Two of these a year join the side rails of a walking robot and carry its equipment. Take the datum midway between the rails, at the height of their centres: x across, y along the rails, z up.

The rails are 40 × 20 mm slotted profile with centres at x = ±86. Each is rolled by 45°, so that its 40 mm width rises outward, and it is fitted from below and outside. M4 nuts can sit anywhere along the slots in the middle of its 20 mm sides.

On top, one piece carries a tray held by four 2.9 mm tapping screws at x = ±12, y = ±18. Beside the tray, at x = 57, it carries a power bank, 32 × 95 × 22 mm, lying along the rails on double-sided tape. The other carries a battery, 155 × 47 × 17 mm, lying across and held by two 3.6 mm cable ties round the whole piece at x = ±46. Both pieces should be the same.

A loaded leg twists its rail with 5.7 N m, of which each piece takes half. The robot works indoors.

The hard job is to stop two rails from rolling under 2.9 N m each, so each rail gets a jaw round three sides. The jaw is 40.2 mm wide and 20 mm deep, open down and outward, with 0.8 mm lead-ins.

I print the piece in PETG, standing on its end. The whole outline then lies in every layer, and a jaw that is forced open does not pull layers apart.

Both cheeks are 10 mm thick and take two M4 screws each, at y = ±17.5, into the rail's slots. Four screws a rail, spread over 35 mm, also keep the frame square.

Behind each rail stand 20 mm of print, which put the flat deck at z = 42.5. The underside between the jaws is at z = -4, so the bridge is 46.5 mm deep. A length of 60 mm supports the full 47 mm of the battery. Both pieces have the tray's four 2.4 mm pilot holes, so either fits either end.

The model, in FreeCAD:

```python
"""Cross piece."""

import math
import FreeCAD as App
import Part
from FreeCAD import Vector

PILOT_D = 2.4
PILOT_L = 8
LEAD_IN = 0.8
M4_CLEAR = 4.5
RAIL_X = 86
RAIL_ROLL = 45
RAIL_W = 40
RAIL_H = 20
RAIL_PLAY = 0.1  # a side
CHEEK = 10  # printed solid under the head of a rail screw, which is tightened to 0.5 N m (13 MPa under its washer)
CROSS_L = 60
CROSS_UNDER = -4
CROSS_BOLT_Y = 17.5
CROSS_BACK = 20  # behind the rail
TRAY_SCREW_X, TRAY_SCREW_Y = 12, 18
CHEEK_X = RAIL_W / 2 + RAIL_PLAY + CHEEK
DECK = (CHEEK_X + RAIL_H / 2 + CROSS_BACK) * math.sin(math.radians(RAIL_ROLL))
TRAY_HOLES = [(x, y) for x in (-TRAY_SCREW_X, TRAY_SCREW_X) for y in (-TRAY_SCREW_Y, TRAY_SCREW_Y)]


def rail_at(side):
    """A rail's centre: +x up and outward across its width, +z down and outward. side: 1 for the rail at +x, -1 for the one at -x."""
    return (App.Placement(Vector(0, 0, 0), App.Rotation(Vector(0, 0, 1), 90 - 90 * side))
            * App.Placement(Vector(RAIL_X, 0, 0), App.Rotation(Vector(0, 1, 0), 90 + RAIL_ROLL))
            * App.Placement(Vector(0, 0, 0), App.Rotation(Vector(0, 0, 1), 180)))


def cross_bolts():
    return [App.Placement(Vector(cheek * CHEEK_X, y, 0), App.Rotation(Vector(0, 1, 0), cheek * 90))
            for cheek in (1, -1) for y in (-CROSS_BOLT_Y, CROSS_BOLT_Y)]


def turned(u, n):
    p = rail_at(1).multVec(Vector(u, 0, n))
    return p.x, p.z


half, back = RAIL_W / 2 + RAIL_PLAY, -RAIL_H / 2
heel = turned(-CHEEK_X, -back)
outline = [turned(CHEEK_X, back - CROSS_BACK), turned(CHEEK_X, -back), turned(half + LEAD_IN, -back), turned(half, -back - LEAD_IN), turned(half, back),
           turned(-half, back), turned(-half, -back - LEAD_IN), turned(-half - LEAD_IN, -back), heel, (heel[0] - (CROSS_UNDER - heel[1]), CROSS_UNDER)]
outline += [(-x, z) for x, z in reversed(outline)]
points = [Vector(x, -CROSS_L / 2, z) for x, z in outline]
cross = Part.Face(Part.makePolygon(points + points[:1])).extrude(Vector(0, CROSS_L, 0))

down = Vector(0, 0, -1)
bolt_hole = Part.makeCylinder(M4_CLEAR / 2, CHEEK + 1, Vector(0, 0, 0), down)
holes = [bolt_hole.transformed((rail_at(side) * place).toMatrix()) for side in (1, -1) for place in cross_bolts()]
holes += [Part.makeCylinder(PILOT_D / 2, PILOT_L + 1, Vector(x, y, DECK), down) for x, y in TRAY_HOLES]

result = cross.cut(holes)
Part.show(result)
```
